An ion pump's anode is a block of thin stainless tubes, 112 mm long and 80 mm high. One bracket at each end carries it, 600 a year in all. Take the centre of the block's end as datum. Five tubes, 16 mm across and at 16 mm pitch, touch the end plane and are spot welded to the bracket.

Two insulators, 8 mm across, bear on its outer face 24 mm above and below the datum, each on an M3 screw from inside. At one end a current lead is clamped from below by an upright M3 screw. That screw is 16 mm in from the end plane, and the lead's top lies 48 mm below the datum. Both ends use the same part.

Everything is at 7 kV in vacuum and sees 450 °C. Earthed cups begin 5 mm outside the end plane; keep 3 mm from them. The load is only about 1 N each.

With so little load, clearance and welding set the sheet. At 1.5 mm the bracket leaves 3.5 mm to the earthed cups, and it is still stout enough to spot weld to thin tubes. It is 304L like the tubes, so it welds to them and grows with them.

One strip, 12 mm wide, does both jobs. Its upright leg crosses all five tubes, up to 37 mm above the datum. Two 3.4 mm holes take the insulators' screws, whose heads lie in the hollows between tubes. No driver reaches them there, so the screws are welded to the bracket before it goes on the block, and the insulators are then screwed onto them.

Below the block the strip folds inward, with an inside radius of 1.5 mm, into a tab whose underside is 48 mm below the datum. The tab's 3.4 mm hole for the lead is 5 mm from its end. Laser and one bend make it, and the spare tab at the other end saves a second part.

CAD program (build123d, mm):

```python
"""Anode bracket. The datum, the centre of the block's end, is at x = 56, y = 0, z = 70; z is up and the block lies toward -x."""

from build123d import *

CELL_D = 16
COLUMNS = 7
ANODE_Z = 70
BRACKET_T, BRACKET_W, BRACKET_TOP, TAB_Z, TAB_SCREW_X = 1.5, 12, 107, 22, 40
STANDOFF_PITCH = 3 * CELL_D
SCREW_HOLE = 3.4
SCREW_EDGE = 5
ANODE_X = COLUMNS * CELL_D / 2
BRACKET_FOLD = ([(ANODE_X + BRACKET_T / 2, BRACKET_TOP), (ANODE_X + BRACKET_T / 2, TAB_Z + BRACKET_T / 2),
                 (TAB_SCREW_X - SCREW_EDGE, TAB_Z + BRACKET_T / 2)], BRACKET_T, BRACKET_T)


def folded(plane, fold, width):
    """A strip with square bends, along a middle line in that plane."""
    line, t, r = fold
    points = [Vector(point) for point in line]
    with BuildPart() as sheet:
        with BuildSketch(plane):
            with BuildLine():
                here = points[0]
                for corner, after in zip(points[1:], points[2:]):
                    leg = Line(here, corner + (here - corner).normalized() * (r + t / 2))
                    here = corner + (after - corner).normalized() * (r + t / 2)
                    TangentArc(leg @ 1, here, tangent=leg % 1)
                Line(here, points[-1])
            trace(line_width=t)
        extrude(amount=width / 2, both=True)
    return sheet.part


with BuildPart() as bracket:
    add(folded(Plane.XZ, BRACKET_FOLD, BRACKET_W))
    with Locations(Pos(ANODE_X, 0, ANODE_Z) * Rot(0, 90, 0)), GridLocations(STANDOFF_PITCH, 0, 2, 1):
        Hole(SCREW_HOLE / 2)
    with Locations((TAB_SCREW_X, 0, TAB_Z)):
        Hole(SCREW_HOLE / 2)

result = bracket.part
```
